This small joint turns a pin connection through 90°. On our toy car it carries the two headlamps and the aerial; 60,000 a year.

Datum is the face-to-face joint plane with the chassis piece. Below it, that piece runs from 0.1 to 7.9 mm, with a 4.9 mm hole and 6.2 x 0.8 mm counterbores at both ends. Above it, a second pin crosses at right angles, its axis 4 mm over the plane. That pin's own joint plane lies 4 mm to one side of our centre line. It has a 4.8 mm shank, a 6.0 mm collar 0.85 mm deep, and a snap lip from 7.0 to 7.9 mm along. Other pieces may stand against both sides, 8 mm apart.

Children push it together by hand. The car, 5 N, may be picked up by a lamp, with the pull 10 mm from the eye's centre.

The chassis side needs a snap, so the connector grows its own pin and saves a loose one: a 4.8 mm hollow shank, slit into two legs, with a 0.25 mm lip for the far counterbore. Above the plane a 7.4 mm round eye, 7.8 mm wide, takes the crossing pin. Its counterbores give that pin's collar and lip their seats. A 6 mm neck joins eye and pin.

Lifting the car by a lamp bends the shank with 5 x 10 = 50 N mm. Where it is slit, the 4.8 mm tube with its 3 mm bore still has a section modulus of about 6 mm³, so it sees less than 10 MPa.

Acetal lets the legs spring. The slit runs the same way as the eye, so two mould halves core both in one pull, and a single slide forms the pin's bore.

CAD program (CadQuery, mm):

```python
"""Eye connector. An eye along x on a friction pin that points down."""

import cadquery as cq

PITCH = 8.0
BEAM_W, BEAM_H = 7.4, 7.8
HOLE_D, CBORE_D, CBORE_H = 4.9, 6.2, 0.8
LAND, FLARE = 2.2, 0.05  # a hole grips over twice LAND, and opens by FLARE a side toward its mouths
GRIP = 0.06  # interference of a friction fit, whose cores are fitted to 0.02
PIN_D, PIN_BORE, PIN_L = 4.8, 3.0, 7.9
COLLAR_D, COLLAR_H = 6.0, 0.85
LIP_RISE, LIP_L, LIP_RAMP, LIP_LAND = 0.25, 0.88, 0.3, 0.08  # an oval lip: each leg gives 0.2, and a thumb pushes the pin in and out with about 20 N
SLOT_W, SLOT_L = 1.2, 6.0
DRAFT = 0.6
HALF = BEAM_H / 2


def pin_hole():
    """The room of a pin hole through a beam, counterbored at both ends. Two core pins meet in its middle."""
    r, bore, shoulder = HOLE_D / 2, CBORE_D / 2, HALF - CBORE_H
    counterbored = [(r, LAND), (r + FLARE, shoulder), (bore - FLARE, shoulder), (bore + FLARE, HALF + CBORE_H), (0, HALF + CBORE_H)]
    return (
        cq.Workplane("XZ")
        .polyline([(x, -z) for x, z in counterbored[::-1]] + counterbored)
        .close()
        .revolve(360, (0, 0, 0), (0, 1, 0))
    )


def pin_slot(tip, length, width=SLOT_W):
    return cq.Workplane("YZ").center(0, tip).slot2D(2 * length, width, 90).extrude(PITCH, both=True)


def pin_shank(collar, tip, foot, rise, ribs_to):
    """Collar, hollow shank with two ribs, and an oval lip: the shank's own circle, set out along y, the way that the legs give."""
    r, crest = PIN_D / 2, foot + LIP_RAMP
    rows = [(foot, 0, r), (crest, rise, r), (crest + LIP_LAND, rise, r), (tip, 0, r - 0.1)]
    circles = [cq.Wire.makeCircle(radius, cq.Vector(0, out, z), cq.Vector(0, 0, 1)) for z, out, radius in rows]
    side = cq.Workplane("XY").box(PITCH, PITCH, 2 * PITCH, centered=(True, False, True)).translate((0, SLOT_W / 4, 0))
    lip = cq.Workplane(obj=cq.Solid.makeLoft(circles, True)).intersect(side)
    ribs = (
        cq.Workplane("XY", origin=(0, 0, collar))
        .circle((HOLE_D + GRIP) / 2)
        .extrude(ribs_to - collar)
        .intersect(cq.Workplane("XY", origin=(0, 0, collar)).rect(2.0, PITCH).extrude(ribs_to - collar))
    )
    return (
        cq.Workplane("XY")
        .circle(r)
        .extrude(foot)
        .union(lip)
        .union(lip.rotate((0, 0, 0), (0, 0, 1), 180))
        .union(cq.Workplane("XY").circle(COLLAR_D / 2).extrude(collar))
        .union(ribs)
        .cut(cq.Workplane("XY").circle(PIN_BORE / 2).extrude(tip))
    )


def pin_end():
    """Half a friction pin along z; its slotted lip snaps into the far counterbore."""
    tip = PIN_L
    return pin_shank(COLLAR_H, tip, tip - LIP_L, LIP_RISE, tip - 2.0).cut(pin_slot(tip, SLOT_L))


holder = (
    cq.Workplane("YZ", origin=(0, 0, PITCH / 2))
    .circle(BEAM_W / 2)
    .extrude(HALF, both=True, taper=DRAFT)
    .union(cq.Workplane("XY").circle(COLLAR_D / 2).extrude(PITCH / 2))
    .union(pin_end().rotate((0, 0, 0), (1, 0, 0), 180))
    .cut(pin_hole().rotate((0, 0, 0), (0, 1, 0), 90).translate((0, 0, PITCH / 2)))
)

result = holder
```
